Frames in an open-front wafer cassette need a dust lid that people can see them through, at 10 to 60 °C and washed with water. Positions are from the frames' centre, x right and y rearward, heights from the aluminium ledges it lies on: it slides in from the rear through grooves 10 mm high, with floors 388.4 mm apart, the left running from y −193 to 194 and the right from −98, before a panel closes the rear at 194. Four M3 screw tips end 3 mm up at (−190.2, −169), (−190.2, 176), (190.2, −82) and (190.2, 176), each denting a rubber pad 5 mm wide and 2 mm thick by 0.5 mm. A latch sweeps 46.5 mm round (193.2, −154) at lid height; yearly need 300.

Clear acrylic sheet, 5 mm thick, is laser cut to outline, and four recesses are then milled in its top.

Acrylic grows more than aluminium. From 20 to 60 °C the difference over 386.8 mm is 386.8 × 47e-6 × 40 = 0.7 mm, so the lid leaves 0.8 mm at each groove floor. It ends 2 mm short of the rear panel.

The recesses are 3.5 mm deep, which leaves a 1.5 mm floor. Floor plus a pad dented to 1.5 mm is 3 mm, where the screw tips end. Tips therefore sit 2 mm below the lid's surface and key it in place, while the 5.5 mm wide recess gives a 3 mm screw 1.25 mm each way for growth. Each recess is open to the edge.

The right front corner is cut away 53.9 x 95 mm. The latch reaches in to x 146.7 and the lid's edge is at 139.5, so 7 mm remains. Corners have a 4 mm radius, including the inner one, where a sharp cut would start a crack.

CAD program (CadQuery, mm):

```python
"""Top cover."""

import cadquery as cq

WIDTH = 394.4
FRONT = -193
HALF = WIDTH / 2
STEP_Y = -98  # the right groove starts here
COVER_T, COVER_HALF, COVER_REAR, COVER_NOTCH_X, COVER_R = 5, 193.4, 192, 139.5, 4
LEFT_CLAMP_YS = (-169, 176)
RIGHT_CLAMP_YS = (-82, 176)
CLAMP_X = 7
CLAMPS = [(s * HALF, y) for s, ys in ((-1, LEFT_CLAMP_YS), (1, RIGHT_CLAMP_YS)) for y in ys]
RECESS_W = 5.5
RECESS_DEPTH = 3.5

cover = (
    cq.Workplane("XY")
    .polyline([(-COVER_HALF, FRONT), (COVER_NOTCH_X, FRONT), (COVER_NOTCH_X, STEP_Y), (COVER_HALF, STEP_Y),
               (COVER_HALF, COVER_REAR), (-COVER_HALF, COVER_REAR)])
    .close()
    .extrude(COVER_T)
    .edges("|Z")
    .fillet(COVER_R)
)

# recesses, open to the edge
recesses = (
    cq.Workplane("XY", origin=(0, 0, COVER_T))
    .pushPoints(CLAMPS)
    .slot2D(2 * CLAMP_X + RECESS_W, RECESS_W)
    .extrude(-RECESS_DEPTH)
)

result = cover.cut(recesses)
```
